- Seals the lid of a small terminal box on a servo motor that stands in coolant; IP67.
- Datum: middle of four M3 screws on a 32 mm square.
- Box top: flat, 48 mm wide at its front edge, 22 ahead of the datum, and 44 wide at its rear edge, 21 behind.
- The box's opening is a cross, 38 x 24 plus 26 x 34 mm, which leaves a screw boss in each corner.
- The lid is a flat plate with the box's outline. It is tightened until 0.85 mm is left between lid and box.
- A two-pole plug, 8 mm wide, must pass through.
- The lid comes off for service, so the seal must come away whole.
- 10,000 a year.

Oil and coolant call for nitrile, and a flat joint needs nothing more than a shape cut from sheet on a steel-rule die. Sheet of 1 mm pressed to 0.85 mm gives 15% squeeze.

The outline follows the lid, stopping 0.5 mm short of the box's front edge. The window is where I depart from the box. If it followed the box's opening, little more than 1 mm of rubber would remain between each screw hole and the window, and that strip would tear when the lid is lifted. I cut the corners 2 mm further in, so the window is a cross of 38 x 20 plus 22 x 34 mm and over 3 mm of rubber surrounds every hole. The plug still passes easily. The holes are 3.4 mm, and rounded corners keep the rule die simple and the rubber from splitting.

The part in build123d (millimetres):

```python
"""Access gasket."""

from build123d import *

GASKET_SHEET = 1
CLEAR = {2: 2.4, 3: 3.4, 4: 4.5, 6: 6.6, 10: 11}
BOX_W = (48, 44)
BOX_L = 43
BOX_SCREW = 32
BOX_MID = 22
WINDOW, WINDOW_NOTCH, GASKET_NOTCH = (38, 34), 6, 8
ACCESS_CORNER = 3


def square(pitch, y=0):
    return [(i * pitch / 2, y + j * pitch / 2) for i, j in ((1, 1), (-1, 1), (-1, -1), (1, -1))]


def outline(points, z=0):
    """A polygon of (x, y) or (x, y, corner radius) points at height z."""
    with BuildSketch(Plane.XY.offset(z)) as shape:
        Polygon(*[p[:2] for p in points], align=None)
        for radius in sorted({p[2] for p in points if len(p) == 3}):
            corners = [p for p in points if p[2:] == (radius,)]
            fillet(shape.vertices().filter_by(lambda v: any(abs(v.X - p[0]) + abs(v.Y - p[1]) < 1e-4 for p in corners)), radius)
    face = shape.sketch.face()
    return face if face.normal_at().Z > 0 else -face


def mirrored(right):
    """The whole outline from its right half, which runs upward."""
    return [*right, *((-p[0], *p[1:]) for p in reversed(right))]


def window_outline(n=WINDOW_NOTCH):
    """A cross that leaves a boss n wide in each corner."""
    x, z = WINDOW[0] / 2, WINDOW[1] / 2
    return mirrored([(x - n, -z, 2), (x - n, n - z - 1, 2.5), (x, n - z - 1, 2), (x, z - n + 1, 2), (x - n, z - n + 1, 2.5), (x - n, z, 2)])


def access_outline():
    """About the middle of its four screws; y points to the front."""
    return mirrored([(BOX_W[1] / 2, BOX_MID - BOX_L, ACCESS_CORNER), (BOX_W[0] / 2, BOX_MID - 0.5, ACCESS_CORNER)])


with BuildPart() as gasket:
    extrude(outline(access_outline()), amount=GASKET_SHEET)
    extrude(outline(window_outline(GASKET_NOTCH)), amount=GASKET_SHEET, mode=Mode.SUBTRACT)
    with Locations(*square(BOX_SCREW)):
        Hole(CLEAR[3] / 2)

result = gasket.part
```
